Each pole of our contactor breaks the current at two places, in chambers 19 mm wide. Please design the piece that draws the arc off each fixed silver tip and cools it until the current passes zero. The motor poles break 27 A at 480 V; a stalled start can mean 162 A.

The datum is the centre of a 2.9 mm screw, on the front face of the copper contact that it holds: Y toward the tip, Z forward. The screw's head is 5.5 mm across. The tip's near edge is at Y 11. The moving bridge ends at Y 10, and its open contact gap is 4 mm; nothing may shorten that gap.

Two ribs, 10.3 mm apart, flank the contact and stand 1 mm above its face. A baffle hangs at Y −4.3, and the cover closes the chamber at Z 22. Hot gas must get past the piece.

Eight per contactor, 160,000 a year.

Steel draws an arc magnetically and soaks up its heat; copper would not attract it. So the horn is an angle of 1 mm DC01 strip, and 160,000 a year pay for a progressive die.

**Upright:** its face stands at Y 5.5, which is 5.5 mm from the tip's edge and 4.5 mm from the end of the bridge. That is more than the 4 mm contact gap, so the horn does not become the shortest way across an open pole. It rises 17 mm and leaves 5 mm under the cover. With a width of 10 mm in a 19 mm chamber, gas also passes on both sides.

**Foot:** it shares the contact's screw through a 3.2 mm hole, so the horn needs no fastener of its own and has the contact's potential. The two ribs hold its 10 mm width and keep it from turning as the screw is driven. It ends at Y −3.8, 0.5 mm short of the baffle.

The part in OpenSCAD (millimetres):

```openscad
// Arc horn. The origin is the brief's datum, but y runs the other way: the tip lies toward -y.
// HORN_Y and CONTACT_SCREW_Y are distances from the middle of the pole.

$fn = 96;

CLEAR = 3.2;  // clearance hole for a 2.9 screw
CONTACT_W = 10;
HORN_T = 1;
HORN_Y = 22;
CONTACT_SCREW_Y = 27.5;
HORN_H = 17;

eps = 0.01;

mid = HORN_T / 2;
wall = HORN_Y - CONTACT_SCREW_Y + mid;
foot = 3.8;

function arc(centre, r, from, to, steps = $fn / 4) =
    [for (i = [0:steps])
        let (a = from + (to - from) * i / steps)
        centre + r * [cos(a), sin(a)]];

// The section of bent sheet, in y and z; its inside radius is t.
module strip(t) {
    bend = [wall + mid + t, 2 * t];
    polygon(concat(
        [[foot, 0], [foot, t]],
        arc(bend, t, 270, 180),
        [[wall + mid, HORN_H], [wall - mid, HORN_H]],
        arc(bend, 2 * t, 180, 270)
    ));
}

// A sketch in y and z, extruded along x.
module pad_x(width) {
    rotate([90, 0, 90])
        linear_extrude(height = width, center = true)
            children();
}

difference() {
    pad_x(CONTACT_W) strip(HORN_T);
    translate([0, 0, -eps])
        cylinder(d = CLEAR, h = HORN_T + 2 * eps);
}
```
